- Where: on the carbon arm tube of a spraying drone, in the bare stretch between the motor's mount and the saddle of the motor controller.
- Job: take the knocks and rubbing of hands, tools and truck beds, which would damage the tube's fibres.
- Tube: 52 mm outside diameter.
- Measured inward from the rotor's axis, the mount ends at 64 mm and the saddle begins at 181.5 mm.
- The tube's end is open when this part is fitted; mount and saddle follow.
- It must not slide or rattle in flight, and no clamp may notch the tube.
- Rain and spray must not stay trapped under it.
- No structural load.
- 40,000 a year.

Since the tube's end is still open, a closed sleeve can slide on, with no seam or screws. It is bonded, which holds it without notching the carbon. I mould it in glass-filled nylon.

It is 117 mm long and fills the gap with about 0.3 mm free at each end. Outside it measures 57.2 mm.

A long straight bore would seize on its core. Two cores therefore meet in the middle, and the bore opens from 52.2 mm there to 53.3 mm at the ends. The tight middle centres the sleeve and leaves 0.1 mm for glue.

Eight windows, four on each side, save weight and let water out. They leave unbroken strips along top, bottom and both sides, which meet the knocks. The mould's two halves form them, so they need no slides of their own.

The model, in CadQuery:

```python
"""Guard sleeve."""

import cadquery as cq

TUBE_D = 52
GLUE = 0.1
SLEEVE = (-181.2, -64.3)

(x0, x1), r = SLEEVE, TUBE_D / 2
middle = (x0 + x1) / 2

result = (
    cq.Workplane("XY")
    .polyline([(x0, r + 0.65), (x0, r + 2.6), (x1, r + 2.6), (x1, r + 0.65), (middle, r + GLUE)])
    .close()
    .revolve(360, (0, 0, 0), (1, 0, 0))
)

# Windows on both sides, narrowing toward the tube
for a, b in ((x0 + 6, middle - 4), (middle + 4, x1 - 6)):
    for z0, z1, corner in ((10, 25, 4), (-25, -17, 3)):
        oblong = cq.Sketch().rect(b - a, z1 - z0).vertices().fillet(corner)
        window = (
            cq.Workplane("XZ", origin=((a + b) / 2, 30, (z0 + z1) / 2))
            .placeSketch(oblong)
            .extrude(25, taper=2)
        )
        result = result.cut(window).cut(window.mirror("XZ"))
```
